An unmanned off-road vehicle needs a guard under its nose, so that rocks slide below the steering gear. 150 a year.

Datum: x rearward from the fixing line, z up from the fixing faces, y from the centre line.
- Fixes to two pads tapped M10, 44 mm square, 12 mm thick, facing down at x = 0, y = ±220.
- Two upright 4 mm plates will stand on its upper side at y = ±345, joined to it. They pass its load to the frame rails above.
- The steering shaft's nut, at x = 160, y = -235, reaches down to z = -145 and must stay clear.
- Stay ahead of x = 330 and above z = -230.
- Worst load: 15 kN, a little more than half of the laden vehicle's weight, while sliding over a rock.
- Mud, stones, -30 to +50 °C. A mechanic removes it from below.

The guard must lead a rock down and back from the fixing line and pass below the steering nut. One 8 mm S355 sheet, laser-cut and folded twice, does that without dies.

- A 71 mm flat lies against the pads. The sheet then drops at 60°, and runs on at 13° to x = 260, z = -194. It passes the steering nut by about 15 mm.
- The folds give it depth. A flat plate 390 mm wide across the 690 mm between the uprights would see 15,000 x 690 / 4 = 2.6 kN m on a section modulus of 4,160 mm³, and would fold up. The bent one is 194 mm deep. Dents from sharp rocks are still to be tested.
- The run behind the last fold is flat, and a rock leaves over its free rear edge. By yield lines, a load on one spot of that edge would fold a 4 mm sheet up at 5.14 x 355 x 4² / 4 = 7.3 kN, half of the 15 kN. At 8 mm it bears 5.14 x 355 x 8² / 4 = 29 kN.
- It is 720 mm wide, so 13 mm of sheet stands outside each upright for the weld.
- Two 11 mm holes take the M10 bolts, and two bolts are all that a mechanic has to undo. The sheet weighs 18 kg, so a jack holds it meanwhile.
- The fastener list is asked for M10 x 20 bolts here: past the 8 mm sheet and a 2 mm washer, 10 mm of thread is left for the pads.

The model, in CadQuery:

```python
"""Front skid."""

import cadquery as cq


def bend_radius(thickness):
    return thickness if thickness <= 4 else 1.5 * thickness


def upper_side(profile, thickness):
    """The (x, z) corners of a folded strip's other side, to the left of the profile's run."""
    normals = [cq.Vector(a[1] - b[1], b[0] - a[0]).normalized() for a, b in zip(profile, profile[1:])]
    corners = []
    for point, before, after in zip(profile, normals[:1] + normals, normals + normals[-1:]):
        corner = cq.Vector(*point) + (before + after) * (thickness / (1 + before.dot(after)))
        corners.append((corner.x, corner.y))
    return corners


def edge_at(corner):
    """Selects the edge across the strip at an (x, z) corner."""
    return cq.selectors.NearestToPointSelector((corner[0], 0, corner[1]))


RAIL_Y = 345
SKID_T = 8  # a rock under the free rear edge would fold 4 mm up
FRONT_SKID_Y = 220
FRONT_SKID_PROFILE = [(-40, -SKID_T), (37.7, -SKID_T), (127.4, -163.5), (259.1, -193.9)]  # the underside

top = upper_side(FRONT_SKID_PROFILE, SKID_T)
inner_radius = bend_radius(SKID_T)

# The first bend turns down and the second turns back up
result = (
    cq.Workplane("XZ")
    .polyline(FRONT_SKID_PROFILE + top[::-1])
    .close()
    .extrude(RAIL_Y + 15, both=True)
    .edges(edge_at(FRONT_SKID_PROFILE[1]) + edge_at(top[2]))
    .fillet(inner_radius)
    .edges(edge_at(top[1]) + edge_at(FRONT_SKID_PROFILE[2]))
    .fillet(inner_radius + SKID_T)
    .faces(">Z")
    .workplane(origin=(0, 0, 0))
    .pushPoints([(0, -FRONT_SKID_Y), (0, FRONT_SKID_Y)])
    .hole(11, SKID_T)
)
```
